This part closes the chain case in a crawler's leg against 10 m of water and carries two bearing positions. Measured from the input shaft's axis and the case's open face, the opening is the tangent outline of a 25 mm radius there and a 41.5 mm radius at x = 205.3 mm, within a rim at least 5 mm wide; a 15 × 24 × 5 bearing on the input shaft lies from 3.5 mm inside the face to 1.5 mm outside and takes 410 N, while at x = 205.3 a 44 mm wheel-bearing housing passes out from inside, its 62 mm flange seated 3.5 mm below the face and its own O-ring level with the face, and takes up to 750 N about 31 mm outside. Two screw heads, near x = 95 and 119 mm and 25 mm off the centreline, reach to 1.7 mm below the face, and 600 covers are needed a year.

The cover has to seal, locate and carry load, so it is milled from 6061-T6 plate instead of cut from sheet.

A 3 mm flange lies on the rim under ten M3 screws. A 3.5 mm pad enters the opening with 0.1 mm of play and carries an O-ring groove round its edge. The pad gives the input bearing a 24 mm seat, 5 mm deep, closed outside by a 1.1 mm floor.

The wheel-bearing housing passes through a 44.05 mm bore, in which its O-ring seals. Its flange pulls against the pad with six M3 screws on a 54 mm circle. Their threads are blind, so they open no path for water.

A shallow pocket between the two bearings clears the screw heads and leaves a 2 mm skin. Treated as 65 mm wide at 0.1 MPa, the skin sees about 0.66 × 0.1 × 65² / 2² = 70 MPa.

The part in FreeCAD (millimetres):

```python
"""Leg cover."""

import math
import FreeCAD as App
import Part
from FreeCAD import Vector

WHEEL_Y = 204
WHEEL_Z = 155
AXLE_Y, AXLE_Z = 100, 332
LEG_COVER_T = 3
LEG_LENGTH = math.hypot(WHEEL_Y - AXLE_Y, AXLE_Z - WHEEL_Z)
LEG_TOP_R, LEG_FOOT_HALF, LEG_FOOT_R = 31, 46.5, 51
CASE_TOP_R = 25
CASE_FOOT_R = 41.5
COVER_PAD = 3.5
LEG_SCREWS = [(u, s * v) for s in (-1, 1) for u, v in ((-16, 23), (44, 31.4), (105, 36.2), (166, 41), (227, 42.5))]
HUB_D = 44
HUB_PCD = 54
PITCH = {1.6: 0.35, 2: 0.4, 2.5: 0.45, 3: 0.5, 4: 0.7, 5: 0.8, 6: 1, 8: 1.25}  # ISO 261
CLEAR = {1.6: 1.8, 2: 2.4, 2.5: 2.9, 3: 3.4, 4: 4.5, 5: 5.5, 6: 6.6, 8: 9}  # ISO 273
DOWN = Vector(0, 0, -1)
UP = Vector(0, 0, 1)


def on(points, z):
    return [Vector(x, y, z) for x, y in points]


def circle_of(d, count, start=0):
    return [(d / 2 * math.cos(math.radians(start + k * 360 / count)), d / 2 * math.sin(math.radians(start + k * 360 / count))) for k in range(count)]


def bore(places, d, depth, into, lead=0):
    """A flat-bottomed seat, with a lead-in chamfer."""
    tools = []
    for p in places:
        tools.append(Part.makeCylinder(d / 2, depth, p, into))
        if lead:
            tools.append(Part.makeCone(d / 2 + lead, d / 2, lead, p, into))
    return tools


def tap(places, m, depth, into, run=3):
    """A blind thread, drilled some pitches deeper."""
    core, floor = (m - PITCH[m]) / 2, depth + run * PITCH[m]
    tools = []
    for p in places:
        tools.append(Part.makeCylinder(m / 2, depth, p, into))
        tools.append(Part.makeCylinder(core, floor - depth, p + into * depth, into))
        tools.append(Part.makeCone(core, 0, 0.36 * core, p + into * floor, into))
    return tools


def tapered(r1, r2, length):
    """Two circles on the x axis and their tangents."""
    a = math.asin((r2 - r1) / length)
    p = Vector(-r1 * math.sin(a), r1 * math.cos(a), 0)
    q = Vector(length - r2 * math.sin(a), r2 * math.cos(a), 0)
    p2, q2 = Vector(p.x, -p.y, 0), Vector(q.x, -q.y, 0)
    return Part.Wire([
        Part.LineSegment(p, q).toShape(),
        Part.Arc(q, Vector(length + r2, 0, 0), q2).toShape(),
        Part.LineSegment(q2, p2).toShape(),
        Part.Arc(p2, Vector(-r1, 0, 0), p).toShape(),
    ])


def prism(outline, x, z, height):
    """An outline moved to (x, 0, z) and extruded upwards."""
    return Part.Face(outline.translated(Vector(x, 0, z))).extrude(UP * height)


def band(outline, grow, width, z, height):
    """A closed groove: outline(g) is the opening grown by g."""
    return prism(outline(grow + width / 2), 0, z, height).cut(prism(outline(grow - width / 2), 0, z, height))


def leg_outline():
    slope = (LEG_FOOT_HALF - LEG_TOP_R) / LEG_LENGTH
    a = math.asin(slope)
    along = Vector(math.cos(a), math.sin(a), 0)
    normal = Vector(-math.sin(a), math.cos(a), 0)
    foot = Vector(LEG_LENGTH, 0, 0)

    # corner rounding between the straight flank and the foot arc
    r = 5
    inset = LEG_FOOT_HALF - r
    to_corner = normal * inset + along * math.sqrt((LEG_FOOT_R - r) ** 2 - inset ** 2)
    centre = foot + to_corner
    radial = to_corner * (1 / (LEG_FOOT_R - r))
    middle = normal + radial
    middle.normalize()

    p = normal * LEG_TOP_R
    q = centre + normal * r
    m = centre + middle * r
    e = centre + radial * r
    p2, q2, m2, e2 = [Vector(v.x, -v.y, 0) for v in (p, q, m, e)]
    return Part.Wire([
        Part.LineSegment(p, q).toShape(),
        Part.Arc(q, m, e).toShape(),
        Part.Arc(e, Vector(LEG_LENGTH + LEG_FOOT_R, 0, 0), e2).toShape(),
        Part.Arc(e2, m2, q2).toShape(),
        Part.LineSegment(q2, p2).toShape(),
        Part.Arc(p2, Vector(-LEG_TOP_R, 0, 0), p).toShape(),
    ])


def case_outline(grow):
    return tapered(CASE_TOP_R + grow, CASE_FOOT_R + grow, LEG_LENGTH)


HUB_HOLES = circle_of(HUB_PCD, 6, 30)
HUB_SCREWS = [(LEG_LENGTH + x, y) for x, y in HUB_HOLES]


def make_leg_cover():
    cover = prism(leg_outline(), 0, 0, LEG_COVER_T)
    cover = cover.fuse(prism(case_outline(-0.1), 0, -COVER_PAD, COVER_PAD)).removeSplitter()
    cover = cover.cut(band(case_outline, -0.15, 2, -2.7, 2))
    cover = cover.cut(bore([Vector(0, 0, -COVER_PAD)], 24, 5, UP, 0.3))
    cover = cover.cut(bore([Vector(0, 0, -COVER_PAD)], 20, 5.4, UP))
    cover = cover.cut(bore([Vector(LEG_LENGTH, 0, -COVER_PAD)], HUB_D + 0.05, COVER_PAD + LEG_COVER_T, UP, 0.8))
    cover = cover.cut(prism(tapered(25, 32.5, 92), 44, -COVER_PAD, COVER_PAD + 1))  # room for the two screw heads
    cover = cover.cut(tap(on(HUB_SCREWS, -COVER_PAD), 3, 4.5, UP, run=1.6))
    cover = cover.cut(bore(on(LEG_SCREWS, LEG_COVER_T), CLEAR[3], LEG_COVER_T, DOWN))
    return cover.removeSplitter()


result = make_leg_cover()
Part.show(result)
```
